A tension spring snaps the table's sliding-section lock past centre, so that it stays in or out. This piece holds the spring's fixed end. We need 300 a year.

It is fixed to the flat outer face of a steel bracket, 28 mm wide. Datum is the spring's end point: 21 mm out from that face, on the bracket's centre line. The spring hangs down from there and swings between 11 degrees one way and 5 the other. It is 14 mm in outside diameter, of 2 mm wire, and ends in a hook. Its pull reaches 110 N. A rail passes 15 mm above the datum.

This is a small bracket with a hole for a hook, and a flat piece of 3 mm S355 sheet does it. It is laser cut and welded edge-on to the bracket.

The hole is 3.5 mm, so the 2 mm hook can rock as the spring swings. It sits at the root of a tongue 9 mm wide that points along the spring. The coil's inside is 10 mm, so the tongue can enter its end and the hook stays short. Between the hole and the tongue's tip there are 3.75 mm of steel.

Behind the tongue the plate is 12 mm deep. The spring's pull bends it at the weld by 110 × 21 = 2.3 Nm, or 32 MPa. The plate is welded in line with the spring at the 11 degree end of its swing. At the other end the spring pulls 16 degrees aside, and 110 × sin 16° × 21 = 0.64 Nm across the 3 mm thickness adds 35 MPa. Together that is at most 67 MPa, and S355 yields at 355. That depth stays under the rail above. The piece is powder coated together with the frame.

The model, in FreeCAD:

```python
"""Toggle anchor, upside down: from the spring's end point, Z runs down along the spring at the 11 degree end of its swing, and X to the bracket."""

import FreeCAD as App
import Part
from FreeCAD import Vector

THIN = 6
TOGGLE_OUT = 21

on_lever = False

root = TOGGLE_OUT - 1.5 * THIN * on_lever
corners = [(-7, -12), (root, -12), (root, 0), (4.5, 0), (4.5, 5), (-4.5, 5), (-4.5, 0), (-7, 0)]

outline = Part.makePolygon([Vector(x, -3 / 2, z) for x, z in corners + corners[:1]])
body = Part.Face(outline).extrude(Vector(0, 3, 0))

rounded = [Vector(-4.5, 0, 5), Vector(4.5, 0, 5), Vector(-7, 0, -12)]
edges = [e for e in body.Edges if any(e.CenterOfMass.isEqual(p, 1e-5) for p in rounded)]
body = body.makeFillet(3, edges)

hole = Part.makeCylinder(3.5 / 2, 5, Vector(0, -2.5, -0.5), Vector(0, 1, 0))
result = body.cut(hole)

Part.show(result)
```
